Where an alternator winding ends, its stiff wires must be joined for good to a flexible lead. This part makes that joint.

- Joins two stripped copper wires of 1.35 mm to the strands of a 3 mm² lead; wires and strands overlap by 5 mm.
- Carries 25.6 A rms continuously.
- A silicone sleeve of 4 mm bore, able to stretch slightly, must slide over the finished joint.
- Up to 7 mm of length is free between the sleeve's lower end and the lead's jacket.
- Oil mist, with the winding near 150 °C, and engine vibration.
- 40,000 a year.

At 150 °C soft solder has little strength left, so the joint is a crimp made hot. The ferrule is cut from copper tube, tumbled and tinned: copper matches the conductors, and tin protects it in oil.

The conductors add up to 2.86 + 3 = 5.86 mm². Crimped, the ferrule is 2.7 x 2.5 mm inside, with corners that follow the wire's radius. That is 6.36 mm², so copper fills about nine tenths of it. The two wires lie in opposite corners with the strands between them.

A 0.45 mm wall brings the outside to 3.6 x 3.4 mm, about 4 mm across its rounded corners, and the sleeve passes with a slight stretch. The ferrule is 5 mm long, to cover the whole overlap.

The part in build123d (millimetres):

```python
"""Splice. A ferrule as crimped: the winding's two stripped wires run right through it, with the lead's strands between them."""

from build123d import *

WIRE = 1.35
SPLICE_L = 5
SPLICE_WALL = 0.45
BUNDLE_W, BUNDLE_T = 2.7, 2.5  # inside a crimped splice, nine tenths copper

with BuildPart() as splice:
    with BuildSketch():
        RectangleRounded(BUNDLE_W + 2 * SPLICE_WALL, BUNDLE_T + 2 * SPLICE_WALL, WIRE / 2 + SPLICE_WALL)
        RectangleRounded(BUNDLE_W, BUNDLE_T, WIRE / 2, mode=Mode.SUBTRACT)
    extrude(amount=SPLICE_L)

result = splice.part
```
